- Six a year are needed. Each carries one end of a portal beam whose top is 4,500 above the floor.
- Datum: floor and leg axis.
- It stands on a foot plate whose top is at 20. Front and back, an 80 square brace meets it at 713.
- Two brackets, 140 apart, hold it between them with M20 bolts from front to back, at heights 4,460, 4,280, 4,110, 3,910 and 3,710.
- On the face toward mid-beam: a control box with M6 screws at 588 and 812 and a 25 cable entry at 740; a valve with M6 screws at 320, 30 either side of centre; an earth screw M6 at 510, 35 to the right of centre, seen from mid-beam; inside the leg, behind this face, a cable clamp with an M6 screw through the wall at 4,483.
- Cables run up inside and leave at the top.
- Load: 12 kN down and 450 N along the beam at the top. Indoors.

Cables inside and a 140 mm gap point to a square tube: 140 x 140 x 6 in S355, sawn to 4,475 mm so that it ends 5 mm below the beam's top.

A plain tube has no clearance between the brackets. A cold-formed 140 section may measure 0.8% more, 141.1 mm, and then it does not go in. Its front and back faces are therefore milled to 139.5 mm across, with the sleeves in place, from the top down to 3,640 mm above the floor, just below the brackets. This takes 0.25 mm off each wall of a true 140 tube, and 0.8 mm off the largest. A tube that measures no more than 139.5 mm there stays as it is.

Even as a free cantilever, 450 N x 4.475 m = 2.0 kNm over 131 cm³ gives 15 MPa, and the 12 kN adds 4 MPa. Stiffness matters more than strength.

M20 bolts would squeeze the thin walls together. The five cross holes are therefore 32 mm, to take sleeves that are welded through and dressed flush, so each bolt clamps solid steel. The small M6 holes are tapped in the 6 mm wall; the clamp's is a 6.6 mm clearance hole. Both legs carry the full set, so one drilling jig serves for both.

CAD program (CadQuery, mm):

```python
"""Leg."""

import cadquery as cq

BEAM_TOP = 4500
TUBE_WALL = 6
TUBE_R = 12
GAP = 140  # between the brackets
LEG = GAP
LEG_TOP = BEAM_TOP - 5
LEG_FIT, LEG_FIT_Z = 139.5, 3640  # front to back between the brackets, and where the milling starts
LEG_BOLTS = (40, 220, 390, 590, 790)  # below the beam's top
LEG_SLEEVE, LEG_CLAMP_Z = (32, 5), 4483
FOOT = (500, 1100, 20)
STATION_Z = 700
STATION_EARS = (-112, 112)
STATION_INLET = 40
PORT_X = 35
LEG_EARTH = -190
DUMP_VALVE_Y = -380
DUMP_VALVE_EAR = 30
BOTH = (-1, 1)


def rounded_bar(width, height, radius, length):
    return cq.Workplane("XY").rect(width, height).extrude(length).edges("|Z").fillet(radius)


def tube(width, height, wall, radius, length):
    bore = rounded_bar(width - 2 * wall, height - 2 * wall, radius - wall, length)
    return rounded_bar(width, height, radius, length).cut(bore)


def drill(points, d):
    """Holes through the leg's left wall, at (y, z)."""
    return cq.Workplane("YZ", origin=(-LEG / 2, 0, 0)).pushPoints(points).circle(d / 2).extrude(TUBE_WALL)


bolts = (
    cq.Workplane("XZ")
    .pushPoints([(0, BEAM_TOP - z) for z in LEG_BOLTS])
    .circle(LEG_SLEEVE[0] / 2)
    .extrude(LEG / 2, both=True)
)
milling = (
    cq.Workplane("XY", origin=(0, 0, LEG_FIT_Z))
    .pushPoints([(0, s * (LEG_FIT + LEG) / 2) for s in BOTH])
    .rect(LEG, LEG)
    .extrude(LEG_TOP - LEG_FIT_Z)
)

result = (
    tube(LEG, LEG, TUBE_WALL, TUBE_R, LEG_TOP - FOOT[2])
    .translate((0, 0, FOOT[2]))
    .cut(bolts)
    .cut(milling)  # milled with the sleeves in place
    .cut(drill([(0, STATION_Z + z) for z in STATION_EARS] + [(-PORT_X, STATION_Z + LEG_EARTH)], 6))
    .cut(drill([(s * DUMP_VALVE_EAR, STATION_Z + DUMP_VALVE_Y) for s in BOTH], 6))
    .cut(drill([(0, STATION_Z + STATION_INLET)], 25))
    .cut(drill([(0, LEG_CLAMP_Z)], 6.6))
)
```
